A small motor driver board on a drone's tilting head sits at the open end of a cast housing and needs a closure sealed to IP67. The housing's end face is 56 mm wide and 64 mm high, with a 1 mm rubber gasket pressed to 0.8 mm. Measured from its centre, M3 threads lie 28 mm to each side and 19 mm up, and 22.5 mm to each side and 26.5 mm down. The upper pair also holds an outer cap, whose feet rest 4 mm above the housing's face. The board's outer side lies 2.4 mm inside that face; its plugs, 11 mm below the centre, need 17 mm above the board. One 4 mm lead of four twisted wires enters from below through a rubber bush for a 7.5 mm hole. The motor leads, a bundle some 15 mm thick, cross the upper half; their underside comes down from about 21 mm above the face at its centre to 11 mm at its upper edge. The yearly number is 4,000.

Two heights are needed: a low upper half under the motor leads, and room over the plugs below. A flat base, 3.2 mm thick, lies on the gasket and brings the cap's feet to exactly 4 mm. Over the lower two thirds rises a hood whose top is 19 mm above the housing's face. With a 2.6 mm wall, it leaves 18.8 mm above the board. Its roof slopes down towards the upper half, so the crossing leads meet no edge.

Glass-filled nylon makes the hood stiff, but a plain flat base would be too weak along its upper edge, 18 mm beyond the hood. Pressing the rubber there by 0.2 mm takes about 6 N per mm of edge (EPDM of 60 Shore A, 2.4 mm wide), which would bend the base by about 0.7 mm. The gasket's upper middle would thus be pressed by only about 0.05 mm, and the cover would not seal to IP67. So four ribs, 2 mm thick and 12 mm apart, run straight from near the top of the hood's sloping roof down to 4 mm above the base at the upper edge. They make this part some 14 times as stiff: each mm of edge then resists with about 120 N per mm of bending, against the rubber's 30. This would press the rubber by 0.2 × 120 / (120 + 30) = 0.16 mm if the hood did not give. It gives a little, so the first covers must be tested under water. The ribs stay about 3 mm below the motor leads, and their edges are rounded so as not to chafe them. The cover is injection-moulded, and the draft lets it leave a simple two-part mould.

The upper screws pass through round ears. The lower ones run in closed columns through the hood, which keep the screw holes apart from the room with the board. The 7.5 mm hole for the bush is drilled in the hood's lower wall afterwards, which saves a slide. The bush alone cannot close the gaps between the lead's four wires, so these must be filled with neutral-cure silicone sealant where they pass through it.

The model, in CadQuery:

```python
"""Servo cover. x runs across, y up and z out of the housing, whose end face has its centre at (0, -52, 46)."""

import math
import cadquery as cq

CLEAR = {2.5: 2.9, 2.9: 3.2, 3: 3.4, 3.9: 4.3, 4: 4.5, 5: 5.5, 6: 6.6, 8: 8.4}
DRAFT = 1.5


def way(heading, rise=0):
    """The unit vector that heads so many degrees from +x and rises so many above the level."""
    h, r = math.radians(heading), math.radians(rise)
    return (math.cos(h) * math.cos(r), math.sin(h) * math.cos(r), math.sin(r))


def lean(height, angle=DRAFT):
    return height * math.tan(math.radians(angle))


GASKET_T = 1
SQUEEZE = 0.8
SERVO_SPAN = (-44, 46)
SERVO_W = 28
SERVO_LOW = -84
SERVO_TOP = -20
CAP_RIM = 50
CAP_SCREWS = [(-28, -33), (28, -33)]
SERVO_LID, SERVO_LID_SCREWS, SERVO_LEAD = 65, [(-22.5, -78.5), (22.5, -78.5)], (-11, 57)  # the cover that seals the driver under the vented cap


def bosses(points, d, z0, z1, draft=0):
    """Round bosses, d across at z0."""
    height = abs(z1 - z0)
    cone = cq.Solid.makeCone(d / 2, d / 2 - lean(height, draft), height, cq.Vector(0, 0, 0), cq.Vector(0, 0, z1 - z0))
    return cq.Workplane("XY", origin=(0, 0, z0)).pushPoints(points).eachpoint(lambda loc: cone.moved(loc))


def servo_plan(inset=0, top=SERVO_TOP):
    return (
        cq.Sketch()
        .rect(2 * (SERVO_W - inset), top - SERVO_LOW - 2 * inset)
        .vertices()
        .fillet(6 - inset)
        .moved(cq.Location(cq.Vector(0, (top + SERVO_LOW) / 2, 0)))
    )


SERVO_LID_Z = SERVO_SPAN[1] + SQUEEZE * GASKET_T
SERVO_INLET = cq.Plane(
    (SERVO_LEAD[0], SERVO_LOW + lean(SERVO_LEAD[1] - SERVO_LID_Z), SERVO_LEAD[1]), (1, 0, 0), way(270, DRAFT)
)


def hood(wall):
    """Over the driver's plugs; its roof slopes away under the rotor motor's leads."""
    slope = cq.Plane((0, -56, SERVO_LID), (1, 0, 0), way(90, 52))
    above = cq.Workplane(slope).workplane(offset=-wall).rect(200, 200).extrude(100)
    return (
        cq.Workplane("XY", origin=(0, 0, SERVO_LID_Z))
        .placeSketch(servo_plan(wall, -40))
        .extrude(SERVO_LID - wall - SERVO_LID_Z, taper=DRAFT)
        .cut(above)
    )


# stiffens the base above the hood, so that it presses the gasket; rounded, as the motor leads pass close by
ridge = cq.Plane((0, SERVO_TOP, CAP_RIM + 4), (1, 0, 0), way(90, 74))
rib = (
    cq.Workplane("XY", origin=(0, SERVO_TOP - 18.5, CAP_RIM - 1))
    .rect(2, 35)
    .extrude(SERVO_LID - CAP_RIM + 1, taper=0.6)
    .cut(cq.Workplane(ridge).rect(200, 200).extrude(100))
    .edges("not <Z")
    .fillet(0.6)
)

cover = (
    cq.Workplane("XY", origin=(0, 0, SERVO_LID_Z))
    .placeSketch(servo_plan())
    .extrude(CAP_RIM - SERVO_LID_Z, taper=DRAFT)
    .union(bosses(CAP_SCREWS, 9, SERVO_LID_Z, CAP_RIM, DRAFT))
    .union(hood(0))
)
for x in (-18, -6, 6, 18):
    cover = cover.union(rib.translate((x, 0, 0)))
cover = (
    cover.cut(hood(2.6))
    .union(bosses(SERVO_LID_SCREWS, 8.4, SERVO_LID - 1, SERVO_LID_Z, 0.6))
    .cut(bosses(CAP_SCREWS + SERVO_LID_SCREWS, CLEAR[3] + 0.3, SERVO_LID_Z, SERVO_LID, 0.6))
    .cut(cq.Workplane(SERVO_INLET).circle(7.5 / 2).extrude(4, both=True))
)

result = cover
```
